In a drone's direct-drive motor, this piece carries the spinning bell and propeller at up to 2,400 rpm and takes 520 N of upward thrust into two 6004 bearings (20 mm bore, 12 mm wide). Taking the upper bearing's top face as zero, the bearings' top faces lie at 0 and -34 mm, and a retainer with a central M8 screw clamps the lower inner ring from below and, through a 22 mm long spacer, the upper one. The fixed carrier ends at +3 mm, with a 37 mm opening; the bell's 5 mm roof starts at +15 mm, and bell and propeller hub both have 16 mm centring bores. Four evenly spaced M5 propeller screws and, midway between them, two opposite M4 bell screws come down on a 40 mm circle, and 480 motors a year run in dust and spray.

Everything that must run true is on one turned piece: the bearing seat, the flange and the pilot. The 20.01 mm seat is a light press in the bearings. It ends 0.5 mm short of the lower bearing's face, so the retainer clamps the rings and not the shaft's end.

A 26 mm shoulder presses only on the upper inner ring and passes inside the carrier's 37 mm opening. Above it, a 54 mm flange starts at +7 mm, 4 mm clear of the carrier. Its 8 mm thickness holds the M5 and M4 threads. The propeller screws clamp hub and bell onto it, so motor torque goes straight from bell to hub and not down the shaft. The pilot stands 10 mm above the flange: 5 mm centres the bell and 5 mm the hub.

42CrMo4 is hardened to 36 HRC and ground on the bearing seat. Nickel protects the rest. A wheel cannot grind a sharp corner between seat and shoulder, and such a corner would raise the stress there. So the seat has a relief groove next to the shoulder, 2 mm wide and 0.2 mm deep, with 0.4 mm radii in its corners. Its lower end slopes out over 0.75 mm, because a 0.2 mm wall has no room for that radius. At the shoulder the radius reaches 0.2 mm beyond the seat, inside the bearing's corner of at least 0.6 mm, and the upper ring keeps 10 mm of seat.

CAD program (CadQuery, mm):

```python
"""Motor shaft, propeller end up. The upper bearing's top face, the brief's zero, lies at z = 82."""

import cadquery as cq

PITCH = {3: 0.5, 4: 0.7, 5: 0.8, 6: 1.0, 8: 1.25, 10: 1.5}

LEAD_IN = 0.5
BEARING_BORE = 20
BEARING_W = 12
BEARINGS_Z = (36, 70)
JOURNAL_D = BEARING_BORE + 0.01
RELIEF_W, RELIEF_DEPTH, RELIEF_RUN_OUT, RELIEF_R = 2, 0.2, 0.75, 0.4  # lets the wheel run out at the shoulder; the radius clears the bearing's 0.6 corner
RELIEF_FLOOR = JOURNAL_D / 2 - RELIEF_DEPTH
BELL_ROOF = 97
FLANGE_D, FLANGE_Z, SHAFT_SHOULDER, PILOT_D, PILOT_TOP = 54, 89, 26, 16, 107

SEAT_TOP = BEARINGS_Z[1] + BEARING_W
SHAFT_END = BEARINGS_Z[0] + 0.5
SHAFT = [(0, SHAFT_END), (JOURNAL_D / 2 - LEAD_IN, SHAFT_END), (JOURNAL_D / 2, SHAFT_END + 1), (JOURNAL_D / 2, SEAT_TOP - RELIEF_W),
         (RELIEF_FLOOR, SEAT_TOP - RELIEF_W + RELIEF_RUN_OUT), (RELIEF_FLOOR, SEAT_TOP), (SHAFT_SHOULDER / 2, SEAT_TOP),
         (SHAFT_SHOULDER / 2, FLANGE_Z), (FLANGE_D / 2, FLANGE_Z), (FLANGE_D / 2, BELL_ROOF), (PILOT_D / 2 - 0.02, BELL_ROOF),
         (PILOT_D / 2 - 0.02, PILOT_TOP - 1), (PILOT_D / 2 - 1, PILOT_TOP), (0, PILOT_TOP)]
THREAD_D, THREAD_DEPTH = 8, 19

SHAFT_THREAD = (
    cq.Workplane("XY", origin=(0, 0, SHAFT_END))
    .circle(THREAD_D / 2)
    .extrude(THREAD_DEPTH)
    .union(
        cq.Workplane("XY", origin=(0, 0, SHAFT_END))
        .circle((THREAD_D - PITCH[THREAD_D]) / 2)
        .extrude(THREAD_DEPTH + 3 * PITCH[THREAD_D])
    )
)
FLANGE_BORES = (
    cq.Workplane("XY", origin=(0, 0, FLANGE_Z))
    .polarArray(20, 45, 360, 4)
    .circle(5 / 2)
    .extrude(BELL_ROOF - FLANGE_Z)
    .polarArray(20, 90, 360, 2)
    .circle(4 / 2)
    .extrude(BELL_ROOF - FLANGE_Z)
)

result = (
    cq.Workplane("XZ")
    .polyline(SHAFT)
    .close()
    .revolve(360, (0, 0, 0), (0, 1, 0))
    .edges("%CIRCLE")
    .filter(lambda e: abs(e.radius() - RELIEF_FLOOR) < 0.01)
    .fillet(RELIEF_R)
    .cut(SHAFT_THREAD)
    .cut(FLANGE_BORES)
)
```
